Side wall of a flooded, water-driven gearbox. Datum: drive-shaft axis on the gear-side face; x forward, z up, mm.

Shafts held in it:
- drive, 14.9, at (0, 0), passing through
- lay, 7.9, at (-14.4, 39.5), and cam, 7.9, at (-47.3, 21.6), both ending here
- turbine, 5.9, at (-53.6, 57), passing through

Screwed to it:
- gear side: M5 pillars at (-158, 17), (45, 23), (-6, 79); M5 valve block at (-88.3, 11.6), (-142.3, 11.6); clutch cylinder, three M4 on radius 17.5 round the drive shaft, at 30°, 150°, 270°
- outside: turbine case, 84 across, four M4 on radius 37.5 round its shaft, from 45°
- above: decks at z = 43, M5 at x = -156 and 30, open between x = -149 and 22
- below: a sheet pan; hull floor at z = -36

The clutch pushes 460 N between its cylinder and a 25 mm shaft collar outside. The turbine's 18 L/min drains through this wall.

The wall is bearing, bracket and drain at once, so I mill it from 10 mm acetal plate. Steel shafts run directly in reamed holes 0.1 larger, wetted by the water, with no bushes. The lay and cam shafts end in blind seats 7 deep, which leave 3 of wall.

Ten millimetres also takes the M5 threads in the top edge and the M4 threads for the pan in the lower edge.

Between the decks the outline rises to z = 105, behind the whole turbine case. Three 12 mm holes on a 20 radius round the turbine shaft let its water into the gears: 339 mm² for 18 L/min is 0.9 m/s.

The pillar, valve and clutch screws are countersunk outside. Round the drive shaft their heads start at radius 13, just clear of the collar at 12.5. Cylinder and collar press on opposite faces close to the shaft, so the clutch squeezes the wall more than it bends it.

The model, in build123d:

```python
"""Turbine cheek, one of the gearbox's two side walls.

x is forward and y is up, with the drive shaft's axis at (280, 67); z runs outward from the gear-side face.
"""

from dataclasses import dataclass
from math import acos, cos, degrees, radians, sin, tan
from build123d import *

plate_t = 10
deck_z = 120
belly_z = 31
under_deck = deck_z - plate_t
drive_x = 280
drive_z = 67
drive_bore = 15
first_pinion, pinion, wheel = (1, 12, 0.3), (1, 15, 0.3), (1, 60, -0.3)
out_pinion = (1.5, 14, 0.3)
out_wheel = (1.5, 42, -0.3)
gear_bore = 8
turbine_bore = 6
seat_depth = 7
lay_angle, cam_reach, turbine_angle = 110, 52, 100
pillars = ((122, 84), (325, 90), (274, 146))
cheek_screws = (124, 310)
pan_t = 1
cheek_keel = ((112, 72), (240, belly_z + pan_t), (300, belly_z + pan_t), (336, 68))
cheek_crown = ((336, under_deck), (298, under_deck), (286, 156), (250, 172), (190, 172), (168, 146), (168, under_deck), (112, under_deck))
case_bolt_r = 37.5
clutch_bolt_r = 17.5
valve_gap = 33
G18, G14, G38, UNC14 = 9.73, 13.16, 16.66, 6.35
PITCH = {3: 0.5, 4: 0.7, 5: 0.8, 6: 1, 8: 1.25, 10: 1.5, 12: 1.5, UNC14: 1.27, G18: 0.907, G14: 1.337, G38: 1.337}
CLEAR = {3: 3.4, 4: 4.5, 5: 5.5, 6: 6.6, 8: 9, 10: 11}
SINK = {3: 6.7, 4: 9, 5: 11.2, 6: 13.5}
Y = Vector(0, 1, 0)
Z = Vector(0, 0, 1)
HANGING = (Align.CENTER, Align.CENTER, Align.MAX)


@dataclass
class Bore:
    """A hole from its mouth along a way: plain, reamed (fit) or tapped, with a countersink or a counterbore (d, depth)."""
    at: tuple
    way: Vector
    d: float
    depth: float
    blind: bool = False
    flat: bool = False
    fit: bool = False
    tap: bool = False
    sink: float = 0
    recess: tuple = None
    run_out: float = 0  # how far the tap passes a hole that goes right through

    @property
    def core(self):
        return round((self.d - PITCH[self.d]) * 10) / 10 if self.tap else self.d

    @property
    def drilled(self):
        return self.depth + (2 * PITCH[self.d] if self.tap and self.blind else 0)


def tapped(at, way, d, depth, blind=True):
    return Bore(at, way, d, depth, blind=blind, tap=True)


def tapped_through(at, way, d, depth):
    return Bore(at, way, d, depth, tap=True, run_out=2 * PITCH[d])


def reamed(at, way, d, depth, blind=False):
    return Bore(at, way, d, depth, blind=blind, flat=blind, fit=True, sink=d + 1)


def drill(bores):
    """Cuts the holes from the part that is being built."""
    for b in bores:
        with Locations(Plane(b.at, z_dir=-b.way)):
            Cylinder(b.d / 2, b.depth, align=HANGING, mode=Mode.SUBTRACT)
            if b.drilled > b.depth:
                Cylinder(b.core / 2, b.drilled, align=HANGING, mode=Mode.SUBTRACT)
            if b.recess:
                Cylinder(b.recess[0] / 2, b.recess[1], align=HANGING, mode=Mode.SUBTRACT)
            if b.sink:
                Cone(b.d / 2, b.sink / 2, (b.sink - b.d) / 2, align=HANGING, mode=Mode.SUBTRACT)
            if b.blind and not b.flat:
                with Locations((0, 0, -b.drilled)):
                    Cone(0, b.core / 2, b.core / 2 / tan(radians(59)), align=HANGING, mode=Mode.SUBTRACT)


def outline(corners, plane=Plane.XY):
    """A face through corners (u, v); a third number chamfers that corner, or rounds it if negative."""
    with BuildSketch() as sketch:
        with BuildLine():
            Polyline(*[c[:2] for c in corners], close=True)
        make_face()
        for u, v, size in (c for c in corners if len(c) > 2):
            corner = sketch.vertices().sort_by_distance((u, v, 0))[0]
            chamfer(corner, size) if size > 0 else fillet(corner, -size)
    face = sketch.face()
    return plane * (face if face.normal_at().Z > 0 else -face)


def polar(r, angle, about=(0, 0)):
    return about[0] + r * cos(radians(angle)), about[1] + r * sin(radians(angle))


def circle_of(r, count, start=0):
    return [polar(r, start + 360 * k / count) for k in range(count)]


def centres(a, b):
    return a[0] * (a[1] + b[1]) / 2


drive_at = (drive_x, drive_z)
out_centres, stack_centres = centres(out_pinion, out_wheel), centres(pinion, wheel)
lay_at = polar(out_centres, lay_angle, drive_at)
cam_angle = lay_angle + degrees(acos((out_centres ** 2 + cam_reach ** 2 - stack_centres ** 2) / (2 * out_centres * cam_reach)))
cam_at = polar(cam_reach, cam_angle, drive_at)
turbine_at = polar(centres(first_pinion, wheel), turbine_angle, cam_at)
valve_front = cam_at[0] - valve_gap
valve_bolts = [(8, -10), (62, -10)]  # behind the valve block's front, and in height from the cam shaft
case_bolts = circle_of(case_bolt_r, 4, 45)


def on_keel(a, b, share):
    """A place on the cheeks' lower edge, and the way into them."""
    a, b = Vector(cheek_keel[a]), Vector(cheek_keel[b])
    return a + (b - a) * share, Z.cross(b - a).normalized()


pan_seats = [on_keel(0, 1, 0.4), on_keel(2, 3, 0.5)]
cheek_outline = [(*p, -3.5) for p in (*cheek_keel, *cheek_crown)]


def cheek_bores(inner):
    """The holes that both cheeks have; inner is the height of the face toward the gears."""
    way = Z if inner == 0 else -Z
    return [reamed((*drive_at, inner), way, drive_bore, plate_t), reamed((*lay_at, inner), way, gear_bore, seat_depth, blind=True),
            *[Bore((*p, plate_t - inner), -way, CLEAR[5], plate_t, sink=SINK[5]) for p in pillars],
            *[tapped((x, under_deck, plate_t / 2), -Y, 5, 11.5) for x in cheek_screws], *[tapped((p.X, p.Y, plate_t / 2), into, 4, 10.5) for p, into in pan_seats]]


valve_screw_bores = [Bore((valve_front - s, cam_at[1] + h, plate_t), -Z, CLEAR[5], plate_t, sink=SINK[5]) for s, h in valve_bolts]
clutch_screw_bores = [Bore((*polar(clutch_bolt_r, a, drive_at), plate_t), -Z, CLEAR[4], plate_t, sink=SINK[4]) for a in (30, 150, 270)]
left_cheek_bores = [*cheek_bores(0), reamed((*cam_at, 0), Z, gear_bore, seat_depth, blind=True), reamed((*turbine_at, 0), Z, turbine_bore, plate_t), *valve_screw_bores, *clutch_screw_bores,
                    *[tapped_through((turbine_at[0] + u, turbine_at[1] + v, 0), Z, 4, plate_t) for u, v in case_bolts],
                    *[Bore((*polar(20, a, turbine_at), 0), Z, 12, plate_t) for a in (0, 90, 180)]]  # the turbine's exhaust flushes the gears
corners = cheek_outline
t = plate_t
bores = left_cheek_bores

with BuildPart() as piece:
    extrude(outline(corners), t)
    drill(bores)

result = piece.part
```
